Between the brake and the encoder of a 60 mm servo motor, this part holds the shaft's fixed bearing. Take z rearwards from its front joint face. In front lies a housing with a 54 mm recess, 3.7 mm deep; behind lies a cover with a 47 mm bore, and both joints need a 1 mm O-ring. The 48 mm brake ends at z = 1.2 and hangs from four M2.5 screws at radius 20.3, at 60, 120, 240 and 300°. A 28 x 8 mm bearing starts at z = 1.7, behind a 0.5 mm dust shield that lies against the brake's yoke; it carries 70 N radially and 150 N rearwards, and is clamped by a retainer with M2.5 screws at radius 19, at 30, 150 and 270°. An encoder tether needs M2.5 threads at (±20, 0). M3 screws clamp the motor at (±26, ±15) and the cover at (±16, ±26). A 2.9 mm lead sleeve passes at (0, 16.8). A 2 mm dowel through the plate at (11.5, -27) clocks it to the housing and the cover. Yearly need: 10,000.

Everything here hangs on two bores being coaxial: 48.04 mm for the brake and 28 mm for the bearing. I die cast the plate in A380 and turn both from stock, along with a spigot on each side.

The plate is 6 mm thick between the joint faces and the spigots are 3.5 mm long. The bearing bore therefore ends at z = 9.5 while the bearing ends at 9.7. Those 0.2 mm let the retainer clamp the ring instead of resting on the plate.

Pockets behind the brake avoid a thick casting. Their floors at z = 4.2 leave 5.3 mm for the M2.5 threads. Ribs 5.4 mm wide stand at the brake's four screws and round the sleeve's hole.

The clamping screws' heads sink 3.1 mm into counterbores, so the cover lies flat over them. That leaves 2.9 mm of metal under each head.

CAD program (CadQuery, mm):

```python
"""Rear plate. The brake is screwed to its front, and the yoke's back is the shoulder of the fixed bearing: without those screws the plate slides off."""

import math
import cadquery as cq

SIDE = 60
NOTCH_AT, NOTCH_R, LOBE_R = 19.5, 5.25, 2  # corner notches, which let a key reach the mounting screws
CLEAR = 45  # a radius outside all corners
STOCK, DRAFT = 0.6, 1.5  # machining stock and outside draft of the die castings
LEAD_IN = 0.4
FLANGE_T = 8
FRAME_L = 64
HOUSING_T = 8
PLATE_T = 6
Z_FRAME = FLANGE_T
Z_HOUSING = Z_FRAME + FRAME_L
Z_PLATE = Z_HOUSING + HOUSING_T
FINE_SEAM = 0.4
FRAME_FIT, COVER_FIT = 54, 47
SPIGOT_L = 3.5
SPIGOT_PLAY = 0.04
GROOVE_AT = 0.8
GROOVE_W = 1.4
GROOVE_DEEP = 0.78
M25_CLEAR = 2.8
M3_CLEAR = 3.4
TIES = [(x, y) for x in (26, -26) for y in (15, -15)]
TIE_HEAD_D = 6
TIE_HEAD_DEEP = 3.1
COVER_SCREWS = [(x, y) for x in (16, -16) for y in (26, -26)]
DOWEL_AT = (11.5, -27)
DOWEL_D = 2
REAR_BEARING = (12, 28, 8)
SHIELD_T = 0.5
BEARING_NIP = 0.2  # the fixed bearing stands out of its seat, so that the retainer clamps even a ring that is 0.12 narrow
PLATE_END = PLATE_T + SPIGOT_L
Z_PLATE_END = Z_PLATE + PLATE_END
Z_RETAINER = Z_PLATE_END + BEARING_NIP
Z_REAR_BEARING = Z_RETAINER - REAR_BEARING[2]
Z_YOKE_BACK = Z_REAR_BEARING - SHIELD_T
BRAKE_D = 48
YOKE_PLAY = 0.04
YOKE_SCREW_R = 20.3
YOKE_SCREW_ANGLES = (60, 120, 240, 300)
BRAKE_LEAD_R = 16.8
PLATE_LEAD_HOLE = 3.6
YOKE_SEAT, PLATE_POCKET_RADII, PLATE_POCKET_FLOOR, PLATE_RIB = Z_YOKE_BACK - Z_PLATE, (16.5, 22.3), 4.2, 5.4
RETAINER_R = 19
RETAINER_ANGLES = (30, 150, 270)
TETHER_R = 20


def polar(radius, angle):
    return radius * math.cos(math.radians(angle)), radius * math.sin(math.radians(angle))


def spigot(fit, z, way):
    """A spigot for a bore of diameter fit, from its root at z to its tip, with the O-ring's groove and a lead-in."""
    r = (fit - SPIGOT_PLAY) / 2
    steps = [(0, 0), (0, GROOVE_AT), (GROOVE_DEEP, GROOVE_AT), (GROOVE_DEEP, GROOVE_AT + GROOVE_W), (0, GROOVE_AT + GROOVE_W),
             (0, SPIGOT_L - LEAD_IN), (LEAD_IN, SPIGOT_L)]
    return [(r - inward, z + way * along) for inward, along in steps]


def seat(d, mouth, floor):
    """A bore from its chamfered mouth to its floor."""
    return [(d / 2 + LEAD_IN, mouth), (d / 2, mouth + math.copysign(LEAD_IN, floor - mouth)), (d / 2, floor)]


def lean(depth, angle):
    return depth * math.tan(math.radians(angle))


def notched_square(z, inset=0):
    """The housing's outline, drawn in by inset."""
    half, notch = SIDE / 2 - inset, NOTCH_AT - inset
    corners = [(half, -notch), (half, notch), (notch, notch), (notch, half), (-notch, half), (-notch, notch),
               (-half, notch), (-half, -notch), (-notch, -notch), (-notch, -half), (notch, -half), (notch, -notch)]
    outline = cq.Workplane("XY", origin=(0, 0, z)).polyline(corners).close().val()
    outline = outline.fillet2D(NOTCH_R + inset, [v for v in outline.Vertices() if max(abs(v.X), abs(v.Y)) < half - 0.01])
    return outline.fillet2D(
        LOBE_R - inset,
        [v for v in outline.Vertices() if max(abs(v.X), abs(v.Y)) > half - 0.01 and min(abs(v.X), abs(v.Y)) > notch - 0.01],
    )


def arc_pocket(z, radii, rib, start, end, corner, inset=0):
    """The outline of a pocket on a ring, between straight ribs at two angles, drawn in by inset."""
    inner, outer = radii[0] + inset, radii[1] - inset
    middle = (start + end) / 2
    inner_turn, outer_turn = [math.degrees(math.asin((rib / 2 + inset) / r)) for r in (inner, outer)]
    outline = (
        cq.Workplane("XY", origin=(0, 0, z))
        .moveTo(*polar(outer, start + outer_turn))
        .threePointArc(polar(outer, middle), polar(outer, end - outer_turn))
        .lineTo(*polar(inner, end - inner_turn))
        .threePointArc(polar(inner, middle), polar(inner, start + inner_turn))
        .close()
        .val()
    )
    return outline.fillet2D(corner - inset, outline.Vertices())


def cast_plate(thickness, seam):
    """A plate of the housing as cast: widest at the parting behind it, with a chamfer at the joint line in front."""
    back = thickness + STOCK
    inset = lean(back - seam, DRAFT)
    sections = [notched_square(back), notched_square(seam, inset), notched_square(-STOCK, inset + seam + STOCK)]
    return cq.Workplane(obj=cq.Solid.makeLoft(sections, True))


PLATE_FRONT = [(CLEAR, 0)] + spigot(FRAME_FIT, 0, -1)
PLATE_SEAT = seat(BRAKE_D + YOKE_PLAY, -SPIGOT_L, YOKE_SEAT)
PLATE_BORE = seat(REAR_BEARING[1], PLATE_END, YOKE_SEAT)
PLATE_BACK = [(CLEAR, PLATE_T)] + spigot(COVER_FIT, PLATE_T, 1)
PLATE_M25 = [polar(RETAINER_R, a) for a in RETAINER_ANGLES] + [(TETHER_R, 0), (-TETHER_R, 0)]
YOKE_SCREWS = [polar(YOKE_SCREW_R, a) for a in YOKE_SCREW_ANGLES]


def plate_casting():
    front, back, floor = -SPIGOT_L - STOCK, PLATE_END + STOCK, YOKE_SEAT - STOCK
    hub = cq.Workplane("XY", origin=(0, 0, front)).circle(FRAME_FIT / 2 + STOCK).extrude(back - front)
    casting = cast_plate(PLATE_T, FINE_SEAM).union(hub)
    ribs = sorted((*YOKE_SCREW_ANGLES, 90))
    for start, end in zip(ribs, ribs[1:] + [ribs[0] + 360]):
        sections = [
            arc_pocket(floor, PLATE_POCKET_RADII, PLATE_RIB, start, end, 1.3),
            arc_pocket(PLATE_POCKET_FLOOR, PLATE_POCKET_RADII, PLATE_RIB, start, end, 1.3, lean(PLATE_POCKET_FLOOR - floor, 5)),
        ]
        pocket = cq.Workplane(obj=cq.Solid.makeLoft(sections, True)).faces(">Z").edges().fillet(0.7)
        casting = casting.cut(pocket)
    return casting


turned = (
    cq.Workplane("XZ")
    .polyline(PLATE_FRONT + PLATE_SEAT + PLATE_BORE[::-1] + PLATE_BACK[::-1])
    .close()
    .revolve(360, (0, 0, 0), (0, 1, 0))
)

plate = (
    plate_casting()
    .intersect(turned)
    .copyWorkplane(cq.Workplane("XY", origin=(0, 0, PLATE_T)))
    .pushPoints(TIES)
    .cboreHole(M3_CLEAR, TIE_HEAD_D, TIE_HEAD_DEEP)
    .copyWorkplane(cq.Workplane("XY", origin=(0, 0, PLATE_END + 1)))
    .pushPoints(COVER_SCREWS)
    .hole(3)
    .pushPoints(PLATE_M25)
    .hole(2.5)
    .pushPoints(YOKE_SCREWS)
    .hole(M25_CLEAR)
    .pushPoints([DOWEL_AT])
    .hole(DOWEL_D)
    .pushPoints([(0, BRAKE_LEAD_R)])
    .hole(PLATE_LEAD_HOLE)  # in line with the yoke's
)

result = plate
```
